Two parallel steel rails carry a robot's pedestal, and this member ties them together. The rails are hollow sections, 80 mm wide and 160 mm high with 5 mm walls. Their inner faces are 570 mm apart; their undersides lie 45 mm above the slab and their tops 205 mm. One member goes near each end of the pedestal, 371 mm and 349 mm from its centre. The pedestal bridges the rails above, so nothing may stand higher than they do. While it is shimmed, its four M12 levelling screws carry its 185 kg; they stand on the members' tops, two on each, with their centres 9 mm from the rails' inner faces. The waist drive can jerk the frame with 1,225 N m about the vertical; assume that one member takes it all. The frame is welded and is too large to machine afterwards. Yearly need: 200.

A flat bar between the rails would hold their distance but twist easily. I use the rails' own section, 80 x 160 x 5 hollow tube in S235. It is closed, so it resists twist as well as bending, and the shop has it in stock already.

The part is sawn square at 570 mm, the distance between the rails' inner faces. At 160 mm high it lies flush with the rails above and below and leaves the pedestal free. The rails' rounded edges leave a groove for the weld along its top and bottom. The top weld is ground flush, as the levelling screws stand only 3 mm clear of the joint. Each brings about 450 N, which is little for the 5 mm wall.

The load bends it about its weaker axis. The section modulus there is about 61,000 mm³, so 1,225 N m gives some 20 MPa. That is low for S235, even beside a weld.

There are no holes and no machined faces. It is coated together with the welded frame.

CAD program (CadQuery, mm):

```python
"""Frame cross, drawn on end: z runs from one rail's inner face to the other's, and y is upright in the frame."""

import cadquery as cq

RAIL_Y = 325
RAIL = (80, 160, 5)


def square_tube(size, length):
    """Hollow section along z from 0."""
    width, height, wall = size
    outer = cq.Workplane("XY").rect(width, height).extrude(length).edges("|Z").fillet(2 * wall)
    inner = (
        cq.Workplane("XY")
        .rect(width - 2 * wall, height - 2 * wall)
        .extrude(length)
        .edges("|Z")
        .fillet(wall)
    )
    return outer.cut(inner)


def make_frame_cross():
    return square_tube(RAIL, 2 * RAIL_Y - RAIL[0])


result = make_frame_cross()
```
